A small drive chain turns just below an opening in a waist-worn machine. Clothes and fingers must be kept out, but a technician wants to look in without tools.

- The opening is 32 mm wide and 16.5 mm long, open at its outer end, with the cover flush there.
- Each of the two sides that run inward from there has a groove 2.4 mm high and 1.5 mm deep, which ends 16.2 mm from the outer end. Its upper edge is 1.3 mm below the housing's top.
- Near the inner end each groove has a round dimple of 2.2 mm diameter, centred 17 mm from the opening's middle and 1.7 mm from the groove's end.
- On the drive where it comes nearest, the chain's highest point is 9.8 mm below the housing's top.
- The same cover must fit the left and the right drive.
- No load beyond a finger's push. 60 a year.

With grooves on both sides and an open end, a sliding plate needs no screws. Its lower layer is 2 mm thick and runs in the grooves with 0.2 mm of play. A narrower layer of 1.5 mm fills the opening flush with the top. The underside is 3.5 mm down, about 6 mm clear of the chain.

To hold it in, each edge is cut free by a 1 mm slit, which leaves a sprung finger 11 mm long. A round bead near its tip has to pass the groove's wall by 0.4 mm and then drops into the dimple. Because the bead is round, a pull on the 2 mm high grip at the outer end brings it out again.

The plate is symmetrical about its middle, so it fits either drive. It is sintered in PA12 lying flat, which puts the layers along the fingers as they bend.

The model, in build123d:

```python
"""Chain cover. It slides in over the chain's bend; z = 0 is its middle.
y points up, from 0 at the housing's top; x points outward, to the open end at 76."""

from build123d import *

PLAY = 0.2  # a side, between printed pieces
PACK_HALF = 76
CARTRIDGE_D = 40
FLANGE_T = 4
MOTOR_Z = CARTRIDGE_D / 2
CHAIN_COVER_X, CHAIN_COVER_Y, TONGUE, BEAD_R = 60, (-3.5, -1.5), 1.5, 0.9


def block(xs, ys, zs, mode=Mode.ADD):
    with Locations((sum(xs) / 2, sum(ys) / 2, sum(zs) / 2)):
        Box(abs(xs[1] - xs[0]), abs(ys[1] - ys[0]), abs(zs[1] - zs[0]), mode=mode)


def along(at, way):
    """A place whose z points that way."""
    return Plane(at, z_dir=way).location


def rod(d, start, end, mode=Mode.ADD):
    run = Vector(end) - Vector(start)
    with Locations(along(Vector(start) + run / 2, run)):
        Cylinder(d / 2, run.length, mode=mode)


def cover_beads():
    return [(CHAIN_COVER_X + 1.5, s * (MOTOR_Z - FLANGE_T + TONGUE - 0.5)) for s in (-1, 1)]


half = MOTOR_Z - FLANGE_T
with BuildPart() as cover:
    block((CHAIN_COVER_X, PACK_HALF), CHAIN_COVER_Y, (PLAY - half - TONGUE, half + TONGUE - PLAY))
    block((CHAIN_COVER_X, PACK_HALF), (CHAIN_COVER_Y[1], 0), (PLAY - half, half - PLAY))
    for s, (x, z) in zip((-1, 1), cover_beads()):  # each tongue is a sprung finger with a bead
        rod(2 * BEAD_R, (x, CHAIN_COVER_Y[0], z), (x, CHAIN_COVER_Y[1], z))
        block((CHAIN_COVER_X, PACK_HALF - 5), (CHAIN_COVER_Y[0], 0), (s * (half - 2), s * (half - 1)), Mode.SUBTRACT)
    block((PACK_HALF - 3, PACK_HALF), (0, 2), (-8, 8))  # finger grip

result = cover.part
```
